Design the upright iron at either end of a three-limb transformer core. A finished coil is lowered over it: the coil's bore is 121 mm wide, with half-round ends of 60.5 mm radius whose centres lie 47 mm on each side of the middle. About 2 mm must stay free for lowering. Top and bottom crosspieces, with centre lines 450 mm apart, meet it at 45° corners and will copy its strip widths; their joints shift by up to 5 mm either way between groups of strips. The limb carries 33.6 mWb peak at 50 Hz and should stay below 1.7 T. It works in hot oil. Yearly need: 1,200.

At 1.7 T the flux needs 0.0336/1.7 = 198 cm² of iron, and the oval bore is the only room for it. I stack 0.27 mm grain-oriented strip, sheared to length, with the grain running up the limb.

A plain rectangle would waste the bore's round ends, so the strip narrows in six steps from 116 to 40 mm as the stack grows to 204 mm. Each packet's corner lies at most 58.5 mm from the end's centre, which keeps the 2 mm for lowering. The stack has 208 cm² gross, or about 200 cm² of steel, and runs at 1.68 T.

Both ends are cut at 45°. With its joints unshifted, the widest strip is 566 mm long on its outer edge and 334 mm on its inner one. From group to group the cuts move by 5 or 10 mm, so that the corner's gaps are staggered. The groups are of two strips, about 0.56 mm thick, with three shifts in turn; only the middle group, where the halves of the stack meet, has four. Groups of 5 to 12 mm would be quicker to stack, but flux that crosses dozens of strips to get round a gap heats them and raises the no-load loss. I ask the crosspieces' designer for the same groups of two, with their cuts shifted to match, so that the corners close.

The model, in CadQuery:

```python
"""Outer limb."""

import cadquery as cq

PACKETS = ((116, 54), (110, 66), (100, 77), (90, 84), (76, 91), (60, 97), (40, 102))  # strip width, half the stack
BOOK_T, STEP_LAPS = 0.56, (-5, 0, 5)  # a book of two strips (the two middle books are alike and make one of four), and how far the joints of successive books are shifted
YOKE_SPAN = 450


def stepped_stack(lamination):
    """Books of mitred strip stacked along y; lamination gives a strip's corners from half its width and the shift of its joints."""
    books, start = [], 0
    for width, half_stack in PACKETS:
        count = round((half_stack - start) / BOOK_T)
        books += [(width, start + k * (half_stack - start) / count, (half_stack - start) / count) for k in range(count)]
        start = half_stack
    piece = cq.Workplane("XZ")
    for k, (width, y, thickness) in enumerate(books):
        corners = lamination(width / 2, STEP_LAPS[k % len(STEP_LAPS)])
        piece.add(cq.Workplane("XZ", origin=(0, -y, 0)).polyline(corners).close().extrude(thickness))
    return piece.combine().mirror("XZ", union=True)


z = YOKE_SPAN / 2

result = stepped_stack(lambda w, s: [(w, s - z - w), (w, z + w - s), (-w, z - w - s), (-w, s + w - z)])
```
